Datum: wrist pivot axis at mid-width, mm.
- Hangs from a palletizing forearm, 2.7 m from the shoulder, and carries the hand's drive.
- Forearm eye: 116 wide. Each side has a taper bearing 50 × 90 × 22 ending 96 out, a seal 70 × 85 × 8 and a 136 cap with eighteen M6, six on 118 and twelve on 108.
- Levelling rod's pin: 332 forward, 232 up; 50 bore, six M8 on 78, flange seat 79 out, rod-side face 122 out.
- Reducer: vertical axis 250 forward; seat 145 below, facing down; spigot 120, flange 152, twelve M6 on 136; grease-filled.
- Motor: 130 square, seat 55 below, facing up; spigot 110, four M8 on 145.
- Hose tray's stay: four M6 on 70 × 20, 230 forward, 19 below, 113 out.
- Far side: M6 for a cable clip, 128 forward, 82 below, 104 out; 6 mm reamed hole for the drive's zero pin, 250 forward, 122 below.
- Loads: 130 kg on the drive; 37 kN in the rod when the forearm presses a 46 × 58 stop pad here with 43 kN, 96 from the pivot. A second pad, mounted here, meets it at the other end of travel, 119° below level, on a lump 117 from the pivot and 76 off the forearm's axis.
- Dusty hall; 400 yearly.

Each kilogram here costs 9.81 × 2.7 = 26 N m at the shoulder, so I use A356 aluminium. It is sand-cast with cores for the fork and the reducer's room, and treated to T6 for the stop load.

Only the rod's side has a full plate. It runs from the pivot to the rod's pin, 40 mm thick, and is pocketed to a 16 mm web. Its inner face is 72 mm out and clears the motor by at least 6 mm. The other side has just a short ear, which leaves the motor open to air and tools.

The ears start 62 mm out, 4 mm clear of the eye, and are bored in steps for seal, bearing and cap.

A 164 mm drum surrounds the reducer and closes its grease room. Between the ears, a solid anvil takes the forearm's pad on its underside and carries a second pad on its back for the other end of travel.

CAD program (CadQuery, mm):

```python
"""Wrist housing. The origin is the brief's datum; X points to the rear, Y up and Z out to the rod's side."""

import math
import cadquery as cq

WRIST_OFFSET = 250
FRONT_LEG, FRONT_LEG_ANGLE = 405, 145  # from the wrist pivot to the levelling rod's pin


def polar(radius, angle, centre=(0, 0)):
    return centre[0] + radius * math.cos(math.radians(angle)), centre[1] + radius * math.sin(math.radians(angle))


FRONT_PIVOT = polar(FRONT_LEG, FRONT_LEG_ANGLE)
DRAFT = 1.5
STOCK = 3  # on machined faces of castings
PITCH = {6: 1, 8: 1.25, 10: 1.5}
DRILL_POINT = 140
REAM_ROOM = 0.6  # drilled beyond the end of a reamed hole
LEAD_IN = 0.8


def circle_of(radius, count, first=0):
    return tuple(polar(radius, first + 360 * k / count) for k in range(count))


def corners_of(width, height):
    return tuple((x * width / 2, y * height / 2) for x, y in ((1, 1), (-1, 1), (-1, -1), (1, -1)))


def up(x, y, z, turn=0):
    return cq.Location((x, y, z), (0, 0, 1), turn)


def down(x, y, z, turn=0):
    return up(x, y, z, turn) * cq.Location((0, 0, 0), (1, 0, 0), 180)


def sideways(x, y, z, angle):
    """A face whose normal lies in the XY plane at that angle; its own Y is the piece's Z."""
    return up(x, y, z, angle + 90) * cq.Location((0, 0, 0), (1, 0, 0), 90)


# Each set of bolts: diameter, length, grip, spots
MOTOR_SPIGOT = 110
MOTOR_BOLTS = (8, 30, 12, circle_of(72.5, 4, 45))
DRIVE_FLANGE, DRIVE_BODY, DRIVE_DEPTH, DRIVE_BACK = 152, 120, 35, 90
CASE_BOLTS = (6, 35, 20, circle_of(68, 12, 15))
SEAL_SUNK = 0.5
PIN_SHAFT, PIN_FLANGE, PIN_REACH = 50, 100, 46
PIN_BOLTS = (8, 25, 8, circle_of(39, 6))
LINK_EYE = 62
BEARING_OUTER = 90
SEAL_SHAFT, SEAL_OUTER, SEAL_WIDTH = 70, 85, 8
HALF_EYE, GAP, EAR = 58, 4, 55
WRIST_CAP = 136
WRIST_CAP_SPOTS = circle_of(59, 6) + circle_of(54, 6, -13) + circle_of(54, 6, 13)
WRIST_CAP_BOLTS = (6, 16, 4, WRIST_CAP_SPOTS)
SEAL_LIP = 2  # the shoulder in an ear that its seal stops on
ROD_PLANE = 156
EYE = 110  # outside of a link's eye
PAD = (46, 58)
PAD_THICK = 12
PAD_PLATE_THICK = 3
PAD_BOLTS = (6, 12, PAD_PLATE_THICK, ((-11, 10), (11, 10)))
OVERRUN = 2
LOWEST = 117
CLIP_THICK = 2
CLIP_BOLT = (6, 12, CLIP_THICK, ((0, 0),))
WRIST_SIDE, WRIST_INSIDE, HORN_FACE = 112, 72, 122
DRUM, DRUM_BOTTOM = 164, -145
WRIST_PIN, WRIST_ZERO = 6, down(-WRIST_OFFSET, -122, -DRUM / 2)  # for the pin that sets the zero of the hand's drive
WRIST_CLIP = down(-128, -82, 8 - WRIST_SIDE, 90)
TAIL_REACH, LUMP, LUMP_AT = 96, 76, 117
ANVIL_PAD = up(0, 0, 0, LOWEST + OVERRUN) * sideways(LUMP_AT, LUMP + PAD_THICK + PAD_PLATE_THICK, 0, -90)
EAR_NIPPLES = [sideways(0, 68, z, 90) for z in (76, -76)]
STAY_THICK = 8
STAY_AT = up(-230, -19, WRIST_SIDE + 1)
STAY_BOLTS = (6, 20, STAY_THICK, corners_of(70, 20))


def belt(*rounds):
    """An outline drawn counterclockwise round circles (x, y, radius); a negative radius is a hollow curve."""
    lines = []
    for (x0, y0, r0), (x1, y1, r1) in zip(rounds, rounds[1:] + rounds[:1]):
        normal = math.degrees(math.atan2(y1 - y0, x1 - x0) - math.acos((r0 - r1) / math.hypot(x1 - x0, y1 - y0)))
        lines.append((polar(r0, normal, (x0, y0)), polar(r1, normal, (x1, y1))))
    outline = cq.Workplane("XY").moveTo(*lines[0][0])
    for (_, end), (start, _) in zip(lines, lines[1:] + lines[:1]):
        outline = outline.lineTo(*end).tangentArcPoint(start, relative=False)
    return outline.close().val()


def disc(d, at=(0, 0)):
    return cq.Workplane("XY").moveTo(*at).circle(d / 2).val()


def oblong(width, height, radius, at=(0, 0)):
    return belt(*[(at[0] + x, at[1] + y, radius) for x, y in corners_of(width - 2 * radius, height - 2 * radius)])


def slab(outline, z0, z1, edge=0, draft=DRAFT):
    """The outline drawn from z0 to z1 with draft, and its far edge rounded."""
    block = cq.Workplane("XY", obj=outline).toPending().extrude(z1 - z0, taper=draft)
    if edge:
        block = block.faces(">Z" if z1 > z0 else "<Z").edges().fillet(edge)
    return block.translate((0, 0, z0))


def twin(outline, parting, z0, z1, edge):
    """A slab drawn both ways from the parting."""
    return slab(outline, parting, z0, edge).union(slab(outline, parting, z1, edge))


def turned(profile):
    """A solid of revolution about Z from its corners (diameter, z)."""
    return cq.Workplane("XZ").polyline([(d / 2, z) for d, z in profile]).close().revolve(360, (0, 0, 0), (0, 1, 0))


def placed(place, solid):
    return solid.val().moved(place)


def faced(place, size, stock=2 * STOCK):
    return placed(place, slab(oblong(*size) if isinstance(size, tuple) else disc(size), 0, stock, draft=0))


def bored(place, d, depth):
    return placed(place, turned([(0, 0), (d + 2 * LEAD_IN, 0), (d, -LEAD_IN), (d, -depth), (0, -depth)]))


def drill_tip(d):
    return d / 2 / math.tan(math.radians(DRILL_POINT / 2))


def reamed(place, d, depth):
    core, deep = d - 0.3, depth + REAM_ROOM
    return placed(place, turned([(0, 1), (d, 1), (d, -depth), (core, -depth), (core, -deep), (0, -deep - drill_tip(core))]))


def threaded(place, d, depth):
    core, deep = round(d - PITCH[d], 1), depth + 2 * PITCH[d]
    return placed(place, turned([(0, 1), (d, 1), (d, -depth), (core, -depth), (core, -deep), (0, -deep - drill_tip(core))]))


def tapped(place, bolts):
    """The threads for a set of screws."""
    d, length, grip, spots = bolts
    depth = math.ceil(length - grip + 2 * PITCH[d])
    return [threaded(place * up(x, y, 0), d, depth) for x, y in spots]


def cored(d, z0, z1, at=(0, 0)):
    """The cast hole for a bore of that size."""
    return slab(disc(d - 2 * STOCK, at), z0, z1, draft=0)


def boss(place, outline, height, root=12):
    """A raised seat with stock on it, drawn up from root below its finished face."""
    return placed(place, slab(outline, -root, height, 1.5, 3))


WRIST_SEAT = sideways(-WRIST_OFFSET, DRUM_BOTTOM, 0, -90)
MOTOR_SEAT = WRIST_SEAT * down(0, 0, -DRIVE_BACK)
HORN_PIVOT_AT = up(*FRONT_PIVOT, ROD_PLANE - LINK_EYE / 2)
PIN_SEAT = HORN_PIVOT_AT * down(0, 0, -PIN_REACH)  # where the flange of a link pin bears
SIDES = (up(0, 0, 0), down(0, 0, 0))
NIPPLE, PLUG, BLANKING_SCREW = 6, 10, (10, 12, 0, ((0, 0),))
WRIST_FILL, WRIST_VENT = down(-WRIST_OFFSET, -92, -DRUM / 2 - 2), up(-WRIST_OFFSET - 22, -72, DRUM / 2 + 2)
WRIST_PLUG = up(-86, -27, WRIST_SIDE - 1)
FORK_WIDTH = HALF_EYE + GAP + EAR
LIP_BORE = SEAL_SHAFT + 6


def drive_room(seat, wall):
    """The cast room for a reducer's body, its grease and its input gear; the bosses for the motor's threads fall within the solid wall here."""
    floor, body, spigot = wall - DRIVE_BACK, DRIVE_BODY, MOTOR_SPIGOT
    return placed(seat, turned([(0, 20), (body - 6, 20), (body - 6, -12), (body + 4, -13.5), (body + 4, -DRIVE_DEPTH - 4), (body - 20, floor), (spigot + 3, floor),
                                (spigot + 3, 7 - DRIVE_BACK), (spigot - 6, 5 - DRIVE_BACK), (spigot - 6, -DRIVE_BACK - 20), (0, -DRIVE_BACK - 20)]))


def wrist_casting():
    inner = HALF_EYE + GAP
    side = belt((0, 0, 56), (*FRONT_PIVOT, 44), (-340, -16, 24), (-198, -60, -20), (-158, -100, 20))
    ear = belt((0, 0, 66), (-165, -52, 12), (-158, -100, 20))
    seat_foot = (ANVIL_PAD * up(-PAD[0] / 2 - 1, 0, 8)).toTuple()[0][:2]
    behind = (ANVIL_PAD * up(PAD[0] / 2 - 3, 0, -6)).toTuple()[0][:2]  # the round corner behind the pad's seat
    anvil = belt((-162, -56, 6), (-136, -56, 6), (-122, -8, -8), (PAD[0] / 2 - TAIL_REACH - 8, 5, 5), (*seat_foot, -8), (*behind, 6), (-162, 68, 6))
    deck = -DRIVE_BACK

    wrist = twin(side, 88, WRIST_INSIDE, WRIST_SIDE, 9)
    wrist = wrist.cut(slab(belt((-92, 60, 14), (-254, 166, 14), (-334, 140, 14), (-330, 10, 14), (-110, -20, 14)), WRIST_INSIDE - 1, WRIST_SIDE - 16, 6, 3))
    wrist = wrist.union(twin(ear, -88, -WRIST_INSIDE, -WRIST_SIDE + 8, 8))
    for turn in SIDES:
        wrist = wrist.union(placed(turn, twin(disc(138), 88, inner, FORK_WIDTH + STOCK, 3)))
    wrist = wrist.union(twin(disc(EYE + 2, FRONT_PIVOT), 92, WRIST_INSIDE + 4, HORN_FACE + STOCK, 3))

    drum = turned([(0, STOCK), (DRIVE_FLANGE, STOCK), (DRIVE_FLANGE, -6), (DRUM - 4, -10), (DRUM, -16), (DRUM, deck + 10), (0, deck + 10)])
    wrist = (
        wrist.union(placed(WRIST_SEAT, drum))
        .union(placed(WRIST_SEAT, slab(oblong(150, 166, 14, (0, 6)), deck + 22, deck + 3, 3)))
        .union(boss(MOTOR_SEAT, oblong(131, 131, 24), STOCK, 8))
        .union(slab(belt((-172, -56, 10), (-158, -100, 18), (-134, -92, 12), (-140, -52, 10)), -90, 90, draft=0))
        .union(slab(anvil, WRIST_SIDE - 14, -PAD[1] / 2 - 3, 3, 0))
    )
    web = slab(oblong(140, 34, 8, (-WRIST_OFFSET, -50)), 66, 84, draft=0)
    web = web.cut(placed(WRIST_SEAT, slab(oblong(142, 142, 10), deck + 3, deck - 60, draft=0)))
    return (
        wrist.union(web)
        .union(boss(WRIST_FILL, disc(26), STOCK, 14))
        .union(boss(WRIST_VENT, oblong(32, 34, 6), STOCK, 20))
        .union(boss(STAY_AT, oblong(92, 38, 6), STOCK, 8))
        .cut(drive_room(WRIST_SEAT, 14))
        .cut(cored(LIP_BORE, -130, 130))
        .cut(cored(PIN_SHAFT, 60, 130, FRONT_PIVOT))
    )


faces = [
    faced(PIN_SEAT, PIN_FLANGE + 6, 10),
    faced(HORN_PIVOT_AT * up(0, 0, -3), EYE + 24),
    faced(WRIST_SEAT, DRIVE_FLANGE + 12, 12),
    faced(MOTOR_SEAT, (134, 134, 25)),
    faced(STAY_AT, (110, 56, 12)),
]
faces += [faced(place, 22) for place in (WRIST_FILL, WRIST_VENT, WRIST_PLUG)]
faces += [faced(place, 18) for place in EAR_NIPPLES]

bores = [
    bored(PIN_SEAT, PIN_SHAFT, PIN_REACH - 2),
    bored(WRIST_SEAT, DRIVE_BODY, 14),
    bored(MOTOR_SEAT, MOTOR_SPIGOT, 8),
]

holes = tapped(PIN_SEAT, PIN_BOLTS) + tapped(WRIST_SEAT, CASE_BOLTS) + tapped(MOTOR_SEAT, MOTOR_BOLTS)
holes += tapped(STAY_AT, STAY_BOLTS) + tapped(WRIST_CLIP, CLIP_BOLT) + tapped(WRIST_PLUG, BLANKING_SCREW) + tapped(ANVIL_PAD, PAD_BOLTS)
holes += [threaded(place, NIPPLE, 26) for place in EAR_NIPPLES]
holes += [threaded(WRIST_FILL, NIPPLE, 33), threaded(WRIST_VENT, PLUG, 40), reamed(WRIST_ZERO, WRIST_PIN, 8)]

# Both ears of the fork, bored in steps: for cap and bearing, for the seal, and through the lip
seal_depth = SEAL_WIDTH + SEAL_SUNK
bearing_depth = EAR - SEAL_LIP - seal_depth
for side in SIDES:
    mouth = side * up(0, 0, FORK_WIDTH)
    step = mouth * up(0, 0, -bearing_depth)
    faces.append(faced(mouth, WRIST_CAP + 6))
    bores += [
        bored(mouth, BEARING_OUTER, bearing_depth),
        bored(step, SEAL_OUTER, seal_depth),
        bored(step, LIP_BORE, seal_depth + SEAL_LIP + 1),
    ]
    holes += tapped(mouth, WRIST_CAP_BOLTS)

piece = wrist_casting()
for tool in faces + bores:
    piece = piece.cut(tool)

result = cq.Workplane(obj=piece.val().cut(*holes)).clean()
```
